- Covers a motor with brake behind the upright axis of a gluing machine, and carries the moving end of a drag chain. It travels sideways at 600 mm/s.
- Datum: the motor's shaft axis, and the body's back face where the motor is bolted.
- Motor: 56.4 mm square, with the brake 85 mm long. Its leads plug in from below, and it must lose heat.
- The body offers M3 threads at x -38.5, z -22.5 and 20.5, and at x 38.5, z 20.5.
- The chain's end is 30 mm wide. Its flat top lies at z 5.5, with M3 screws from below at x 46 and 56, 72 mm behind the body. Chain and cables pull with about 5 N.
- Room: up to z 43, and 97 mm behind the body.
- 300 a year.

Cover and chain support can be one folded sheet. I use 1.21 mm DC01, laser-cut, bent and painted black.

Across the motor it forms a hood 62 mm wide, which leaves about 1.6 mm at each side and 4 mm on top. The left wall comes down past the motor. The right wall stops just above shaft level and turns outward as a shelf, 36 mm wide, whose underside lies on the chain's end at z 5.5. Two 4.2 mm holes there take pressed-in M3 nuts, since the sheet is too thin to tap.

The shelf is about 85 mm long, so 5 N at its edge bends it with only 5 x 36 / (85 x 1.21² / 6) = 9 MPa.

Front tabs turn outward onto the body, with three screw holes; on the right the shelf leaves room for only one. The hood stays open below and behind, for the leads and for cooling air.

The part in CadQuery (millimetres):

```python
"""Z motor cover. Covers the motor and the brake from above; the shelf on its right carries the X chain's moving end.

It is drawn where it stands in the machine: the motor's shaft axis is x = 0, z = 546.5, and the body's back face is y = 390, with +y to the rear."""

import cadquery as cq

CLEAR = {3: 3.4, 4: 4.5, 5: 5.5, 6: 6.6}
CLINCH_HOLE = {3: 4.2, 4: 5.4}
THIN = 1.21
FOLD_GAP = 2 * THIN + 0.6  # a flange ends so far from the corner of a thin cover
BACK = -28
CARRIAGE_EAR_TOP = 35
X_SEAT = 425
Z_SEAT = X_SEAT - CARRIAGE_EAR_TOP + BACK
POST_TOP = 450
Z_HOOD_W, Z_HOOD_D, Z_HOOD_Z, Z_HOOD_TAB = 62, 94, (515, 580), 15
Z_HOOD_SCREWS = ((-38.5, 524), (-38.5, 567), (38.5, 567))  # x, z
LINK_PITCH = 32
LINK_H = 20
LINK_HOLES = (11, 21)
LINK_PAD = 2
CHAINS = {"x": dict(start=(-164, 462, POST_TOP + LINK_H / 2), reach=199, rise=80)}

X_CHAIN_TOP = CHAINS["x"]["start"][2] + CHAINS["x"]["rise"] + LINK_H / 2 + LINK_PAD

(low, top), side, front = Z_HOOD_Z, Z_HOOD_W / 2, Z_SEAT - BACK
shelf = X_CHAIN_TOP + THIN
shelf_end = side + LINK_PITCH + 4
bend = 2 * THIN  # outer radius of a fold; the inner one is THIN


def flange(s, bottom):
    """The folded screw flange on the left (-1) or right (1) side."""
    return (
        cq.Workplane("XY", origin=(0, 0, bottom))
        .moveTo(s * side, front + 12)
        .lineTo(s * side, front + bend)
        .tangentArcPoint((s * (side + THIN), front + THIN), relative=False)
        .lineTo(s * (side + Z_HOOD_TAB), front + THIN)
        .lineTo(s * (side + Z_HOOD_TAB), front)
        .lineTo(s * (side + THIN), front)
        .tangentArcPoint((s * (side - THIN), front + bend), relative=False)
        .lineTo(s * (side - THIN), front + 12)
        .close()
        .extrude(top - 5 - bottom)
    )


# the hood and its shelf, one bent sheet
cover = (
    cq.Workplane("XZ", origin=(0, front + Z_HOOD_D - FOLD_GAP, 0))
    .moveTo(shelf_end, shelf)
    .lineTo(side + THIN, shelf)
    .tangentArcPoint((side, shelf + THIN), relative=False)
    .lineTo(side, top - bend)
    .tangentArcPoint((side - bend, top), relative=False)
    .lineTo(-side + bend, top)
    .tangentArcPoint((-side, top - bend), relative=False)
    .lineTo(-side, low)
    .lineTo(-side + THIN, low)
    .lineTo(-side + THIN, top - bend)
    .tangentArcPoint((-side + bend, top - THIN), relative=False)
    .lineTo(side - bend, top - THIN)
    .tangentArcPoint((side - THIN, top - bend), relative=False)
    .lineTo(side - THIN, shelf + THIN)
    .tangentArcPoint((side + THIN, shelf - THIN), relative=False)
    .lineTo(shelf_end, shelf - THIN)
    .close()
    .extrude(Z_HOOD_D - 2 * FOLD_GAP - 3)
)
cover = cover.union(flange(-1, low)).union(flange(1, X_CHAIN_TOP + 7))

# screw holes in the flanges
screws = (
    cq.Workplane("XZ", origin=(0, front + THIN, 0))
    .pushPoints(Z_HOOD_SCREWS)
    .circle(CLEAR[3] / 2)
    .extrude(THIN)
)

# clinch holes under the chain's last link, which lies upside down and points to the left
chain_x, chain_y, _ = CHAINS["x"]["start"]
last_link = chain_x + CHAINS["x"]["reach"] + LINK_PITCH
clinches = (
    cq.Workplane("XY", origin=(0, 0, X_CHAIN_TOP))
    .pushPoints([(last_link - x, chain_y) for x in LINK_HOLES])
    .circle(CLINCH_HOLE[3] / 2)
    .extrude(THIN)
)

result = cover.cut(screws).cut(clinches)
```
